This lid closes a basket of silica gel in a small dryer and passes a 20 W heater's warmth to the gel, while air and vapour move through it.

Origin at the lid's centre, mm. The basket's rim is 80 (x) by 76 (y). It has two gel rooms, each 30 wide and 73 high, centred at x ±23.25, with beads of 3 to 5 mm. Between them runs a lane 13 wide for a heat-driven coil, which must be kept out of the draught. Bosses for 2.9 mm screws stand at (-12, -40) and (12, 40).

The heater, 21 x 50, sits on the outer face. It is bolted through the lid to an aluminium channel in the lane, by M3 screws at (0, ±31). It limits itself at 120 °C.

Chamber walls stand at x ±46, and moving shutters come as near as y ±48. Annual quantity: 2,000.

Heat has to travel from a narrow heater in the middle to gel on both sides, so the lid is 2 mm aluminium 5052. It is a flat sheet with many repeated slots, which a turret punch makes with standard tools.

The plate is 80 x 90 mm. The extra height beyond the basket's 76 mm covers the screw bosses at y ±40.

Each gel room gets twelve slots, 21 x 2 mm at 6 mm pitch. At 2 mm wide they hold back the 3 mm beads. They run outward from the heater, so the metal between them carries heat without a detour. With 10 W to each side, the plate's outer edge is about 8 K cooler than at the heater (10 W x 0.03 m / (2 x 138 W/m K x 132 mm²)).

The slots start 13.5 mm from the centre. The heater therefore covers none of them, and the coil's lane stays closed to the draught.

Four 3.2 mm holes, all one size, take the lid and heater screws.

CAD program (build123d, mm):

```python
"""Heat plate. The basket's lid, which spreads the heater's warmth over the gel"""

from build123d import *

LID = (80, 90)
LID_T = 2
LID_SCREWS = [(-12, -40), (12, 40)]
HEATER_SCREWS = [(0, -31), (0, 31)]
LID_SLOT, LID_PITCH, LID_GRID = (21, 2), (48, 6), (2, 12)
SMALL_CLEAR = 3.2

with BuildPart() as part:
    with BuildSketch():
        Rectangle(*LID)
        with GridLocations(*LID_PITCH, *LID_GRID):
            SlotOverall(*LID_SLOT, mode=Mode.SUBTRACT)
        with Locations(*HEATER_SCREWS, *LID_SCREWS):
            Circle(SMALL_CLEAR / 2, mode=Mode.SUBTRACT)
    extrude(amount=LID_T)

result = part.part
```
